A pool robot must weigh next to nothing in the water. Two floats inside its body help; design the one on the +y side (the other is the same piece turned round). Each has to lift at least 4 N, also after seasons at 3 m depth. 40,000 a year.

Datum: pool floor under the centre, mm. The room is bounded below by the body's floor at z 106.5 and above by a bridge at z 211. Outside is the body's inner wall, at x 0 about y 175 near the floor and 179.5 at z 135, curving in slightly toward the ends. Its upper edge runs between about z 153 and 184; above it stands the shoulder, a shell put on later from the side, with its inner face at y 183.6 at x 0, z 190. Inside is a hood, its side at y 144.4 and its flat deck at z 148. Two posts rise through the deck at (±26, 135), up to 12.3 thick. The hood's screw lugs begin at x ±80. It is put in from above and must not rattle.

Lift is volume, so the block fills the pocket. It stands beside the hood and steps over its deck, inward to y 132. It keeps 1 mm from the body's curved wall and about 0.6 mm from the shoulder at the closest, and ends at x ±79, before the screw lugs, and at z 190, below the bridge. Two slots, 12.6 mm wide, let the posts pass.

That gives about 0.5 litre. At a density near 0.07 kg/l it lifts roughly 0.5 × 0.93 × 9.81 = 4.6 N, against the 4 asked for.

The foam has closed cells, so it doesn't soak full. But the 0.56 N to spare is gone once squeeze and soaked-up water together take 57 ml, 11% of the block. At 3 m the water presses with 0.03 MPa, and a soft foam can give by that much in time. So it has to be a stiff grade, and its lift must be measured after a long soak at that pressure before the grade is settled. It is foamed in a shut mould, which gives the curved side and the step at once and leaves a skin; cutting that shape from sheet would waste much of it. The sides taper by 1° toward the bottom, which helps the block out of the mould and into the body, where it is glued.

The model, in build123d:

```python
"""Trim float. Closed-cell foam between hood and body, which leaves the robot about 0.3 kg of weight in the water.."""

import functools
import math
from build123d import *

WALL = 2.5  # of the moulded shells
DRAFT = 1  # degrees, on walls
CHASSIS_TOP = 104
BODY_ROWS = {88: [(0, 175), (50, 172.5), (86, 166), (114, 156.5), (129, 149.5), (143, 138.5), (150, 122), (153.5, 68), (154.5, 0)],
             135: [(0, 182), (50, 180), (88, 175.5), (119, 168.5), (137, 163), (155, 151.5), (162.5, 132), (165.5, 70), (166.5, 0)],
             190: [(0, 186.5), (50, 185), (88, 180.5), (120, 174), (140, 169), (159, 156), (167, 134), (170, 70), (171, 0)]}
SKIRT = [(0, 186.5), (50, 185.5), (88, 181), (120, 172.5), (139, 165), (156, 152.5), (163.5, 132), (166, 70), (167, 0)]  # outline of the shell above the body; here it only spaces the points of the body's curves
BRIDGE_POST = (26, 135)
TRIM_X, TRIM_Y, TRIM_TOP = 79, (145.3, 132), 190  # the body's floats: beside the hood and over its deck
DECK_Z = 148


def tan(degrees):
    return math.tan(math.radians(degrees))


def mirrored(half):
    """A half outline and its mirror image in the first coordinate, as one run of points."""
    return [*half, *[(-p[0], *p[1:]) for p in half[::-1] if p[0]]]


def oblong(u0, u1, v0, v1, r=0):
    return [(u0, v0, r), (u1, v0, r), (u1, v1, r), (u0, v1, r)]


def place(axis, u, v, w):
    """The point at w along the axis; u and v are the two other coordinates in the order x, y, z."""
    return Vector({"x": (w, u, v), "y": (u, w, v), "z": (u, v, w)}[axis])


def outline(points, axis="z", at=0, inset=0):
    """A closed wire square to the axis, through corners (u, v) or (u, v, radius), drawn in by inset."""
    spots = [Vector(p[0], p[1]) for p in points]
    hand = math.copysign(1, sum(a.cross(b).Z for a, b in zip(spots, spots[1:] + spots[:1])))
    runs = []
    for k, p in enumerate(points):
        before, after = (spots[k] - spots[k - 1]).normalized(), (spots[(k + 1) % len(spots)] - spots[k]).normalized()
        turn = math.atan2(before.cross(after).Z, before.dot(after))
        inward = Vector(0, 0, hand).cross(before + after).normalized()
        corner, convex = spots[k] + inward * (inset / math.cos(turn / 2)), math.copysign(1, turn * hand)
        if len(p) > 2 and p[2] and abs(turn) > 1e-4:
            radius = max(p[2] - convex * inset, 0.3)
            reach, sag = radius * abs(math.tan(turn / 2)), radius * (1 / math.cos(turn / 2) - 1)
            runs.append([corner - before * reach, corner + inward * (convex * sag), corner + after * reach])
        else:
            runs.append([corner])
    runs, edges = [[place(axis, q.X, q.Y, at) for q in run] for run in runs], []
    for run, following in zip(runs, runs[1:] + runs[:1]):
        if len(run) == 3:
            edges.append(Edge.make_three_point_arc(*run))
        edges.append(Edge.make_line(run[-1], following[0]))
    return Wire(edges)


def prism(points, axis, start, end, draft=0, inset=0):
    """An outline extruded along the axis from start to end, narrowing by the draft (widening if that is negative)."""
    first = outline(points, axis, start, inset)
    if not draft:
        return Solid.extrude(Face(first), place(axis, 0, 0, end - start))
    return Solid.make_loft([first, outline(points, axis, end, inset + abs(end - start) * tan(draft))], ruled=True)


def drawn_in(half, inset):
    """The points of an open, clockwise run, moved inward square to it; its ends move along the axes."""
    out = []
    for k, (u, v) in enumerate(half):
        before, after = (Vector(*half[j]) for j in (max(k - 1, 0), min(k + 1, len(half) - 1)))
        here = Vector(u, v)
        way = (here - before).normalized() + (after - here).normalized() if 0 < k < len(half) - 1 else Vector(0, -1) if u else Vector(1 if k == 0 else -1, 0)
        way = way.normalized()
        out.append((u + way.Y * inset, v - way.X * inset))
    return out


def chords(points):
    steps = [math.dist(a, b) for a, b in zip(points, points[1:])]
    return [sum(steps[:k]) for k in range(len(points))]


def plan_wire(quarter, z, inset):
    """A smooth closed outline in plan through a quarter's points."""
    whole = lambda q: [*q, *[(x, -y) for x, y in q[-2::-1]]]
    half, steps = whole(drawn_in(quarter, inset)), chords(whole(SKIRT))
    return Wire([Edge.make_spline([Vector(s * x, s * y, z) for x, y in half], [Vector(s, 0, 0), Vector(-s, 0, 0)], parameters=steps, scale=False) for s in (1, -1)])


@functools.cache
def body_form(inset):
    return Solid.make_loft([plan_wire(quarter, z, inset) for z, quarter in BODY_ROWS.items()])


(low, high), foot = TRIM_Y, CHASSIS_TOP + WALL
with BuildPart() as block:
    add([prism(oblong(-TRIM_X, TRIM_X, low - 1.4, 200), "z", TRIM_TOP, foot, DRAFT), prism(oblong(-TRIM_X, TRIM_X, high, 200), "z", TRIM_TOP, DECK_Z + 1, DRAFT)])
    add(body_form(WALL + 1), mode=Mode.INTERSECT)
    add([prism(oblong(x - 6.3, x + 6.3, 120, y + 6.3, 6), "z", TRIM_TOP, DECK_Z, -DRAFT) for x, y in mirrored([BRIDGE_POST])], mode=Mode.SUBTRACT)

result = block.part
```
